This vertical shaft carries and turns one wheel leg of a robot, and the wheel's cable with its 13 mm plug must pass through it. Heights run up from the leg's flat top: there four M6 screws and a 5 mm dowel lie on a 50 mm circle round a 30 mm pilot bore; a 32 mm seal runs at 11.6 to 16.6 mm, 25 mm bearings sit at 18 to 30 and 40 to 52 mm under an M25 x 1.5 locknut 7 mm high, and a reducer's 22 mm sleeve with a 6 mm keyway reaches from 62 to 107 mm, followed by a keyed stop disc and guard up to 117 mm. The drive peaks at 50 N m, a skid adds 360 N at the floor 268 mm below, and 800 are needed a year.

Bending decides the section at the bearings, torque at the keyseat. At the lower bearing a skid gives 360 × 0.292 = 105 N m; with 25 mm outside and a 14 mm bore that is 76 MPa, comfortable for C45. The bore passes the plug with 1 mm to spare and opens in a cone toward the leg, so the cable doesn't rub on an edge.

I turn it flange end first, then all seats in one chucking so that they run true. The bearing seats are ground to 24.988 mm, which lets the shaft slide in by hand; the locknut does the clamping. The corner between the lower seat and its shoulder has a 0.3 mm radius: a sharp one would invite a crack just where the bending peaks, and no grinding wheel leaves it so. The bearing's own 0.6 mm corner clears the radius, so the ring still sits flat on the shoulder. The 68 mm flange is 8 mm thick and tapped M6.

Above the thread the shaft drops to 22 mm. The keyseat is 50 mm long, so one key serves both sleeve and disc, and a circlip groove above holds the stack. Only 1.5 mm of steel remains under the keyseat, which is why it takes a low key. This is the most heavily stressed place: if the ring inside the keyseat, 17 mm outside and 14 inside, carried the 50 N m alone, it would see 96 MPa of shear. Normalised C45 yields at about 175, so it holds.

The model, in CadQuery:

```python
"""Steering shaft. Hollow for the wheel's cable and its plug. It slides into both bearings by hand; their locknut, M25 x 1.5, is done up with a KM5 socket"""

import cadquery as cq

FLOAT, SEAT_SLIDE = 0.5, 0.006  # room beside what must not bear; off the radius of a sliding bearing seat, g5
NECK_D, NECK_Z, CROWN_T = 68, 258, 10
CROWN_PCD = 50
CROWN_PILOT = 30
CROWN_DOWEL = (0, -25)
SHAFT_Z, SHAFT_FLANGE, SHAFT_BORE, SHAFT_D = NECK_Z + CROWN_T, 8, 14, 22
STEER_BEARING_Z, STEER_BEARING = (286, 308), (25, 47, 12)
STEER_SEAT, STEER_SEAL_D = STEER_BEARING[0] - 2 * SEAT_SLIDE, 32  # both ground
HOUSING_TOP = 330
REDUCER_H = 44
DISC_Z = HOUSING_TOP + REDUCER_H + 1
DISC_T = 8
GUARD_T = 2
KEY_W, KEY_L, KEY_FLOOR, KEY_Z, SHAFT_TOP = 6, 50, 8.5, 360, 389  # DIN 6885-3 low key 6 x 4 x 50
SHAFT_CIRCLIP = (21, 1.2)  # groove and thickness, DIN 471


def turned(points):
    """Half section (r, z) of a round piece; a third number is a chamfer on that corner."""
    out = []
    for before, p, after in zip(points[-1:] + points, points, points[1:] + points[:1]):
        here = cq.Vector(*p[:2])
        if len(p) > 2:
            out += [(here + (cq.Vector(*q[:2]) - here).normalized() * p[2]).toTuple()[:2] for q in (before, after)]
        else:
            out.append(p)
    return out


LOCKNUT_Z = STEER_BEARING_Z[1] + STEER_BEARING[2]
DISC_TOP = DISC_Z + DISC_T
SHAFT_STEP, SHAFT_CIRCLIP_Z = HOUSING_TOP - 2 * FLOAT, DISC_TOP + GUARD_T + FLOAT  # the reducer's sleeve floats on its key between them


def shaft_profile():
    """From the flange's underside."""
    z = lambda height: height - SHAFT_Z
    bore, seat, keyed = SHAFT_BORE / 2, STEER_SEAT / 2, SHAFT_D / 2 - 0.01
    groove, low, high = SHAFT_CIRCLIP[0] / 2, z(SHAFT_CIRCLIP_Z - 0.1), z(SHAFT_CIRCLIP_Z + SHAFT_CIRCLIP[1])
    return turned([(13, -3), (CROWN_PILOT / 2 - 0.02, -3, 0.5), (CROWN_PILOT / 2 - 0.02, 0), (NECK_D / 2, 0, 0.5), (NECK_D / 2, SHAFT_FLANGE, 0.5), (STEER_SEAL_D / 2, SHAFT_FLANGE),
                   (STEER_SEAL_D / 2, z(STEER_BEARING_Z[0]), 1), (seat, z(STEER_BEARING_Z[0])), (seat, z(LOCKNUT_Z - 2.5), 0.5), (11.3, z(LOCKNUT_Z - 2.5)), (11.3, z(LOCKNUT_Z + 0.5)), (12.5, z(LOCKNUT_Z + 0.5)),
                   (12.5, z(SHAFT_STEP), 1), (keyed, z(SHAFT_STEP)), (keyed, low), (groove, low), (groove, high), (keyed, high), (keyed, z(SHAFT_TOP), 0.5), (bore, z(SHAFT_TOP), 2), (bore, 5)])


def seat_corner(edge):
    return (edge.geomType() == "CIRCLE" and abs(edge.radius() - STEER_SEAT / 2) < 1e-3
            and abs(edge.Center().z - (STEER_BEARING_Z[0] - SHAFT_Z)) < 1e-3)


keyway = (
    cq.Workplane("YZ", origin=(KEY_FLOOR, 0, KEY_Z - SHAFT_Z))
    .slot2D(KEY_L, KEY_W, 90)
    .extrude(4)
)

shaft = (
    cq.Workplane("XZ")
    .polyline(shaft_profile())
    .close()
    .revolve(360, (0, 0), (0, 1))
    # The lower seat's corner has a radius for the grinding wheel, smaller than the bearing's own 0.6
    .edges()
    .filter(seat_corner)
    .fillet(0.3)
    .cut(keyway)
    .copyWorkplane(cq.Workplane("XY", origin=(0, 0, SHAFT_FLANGE)))
    .polarArray(CROWN_PCD / 2, 45, 360, 4)
    .hole(6)
    .pushPoints([CROWN_DOWEL])
    .hole(5)
)

result = shaft
```
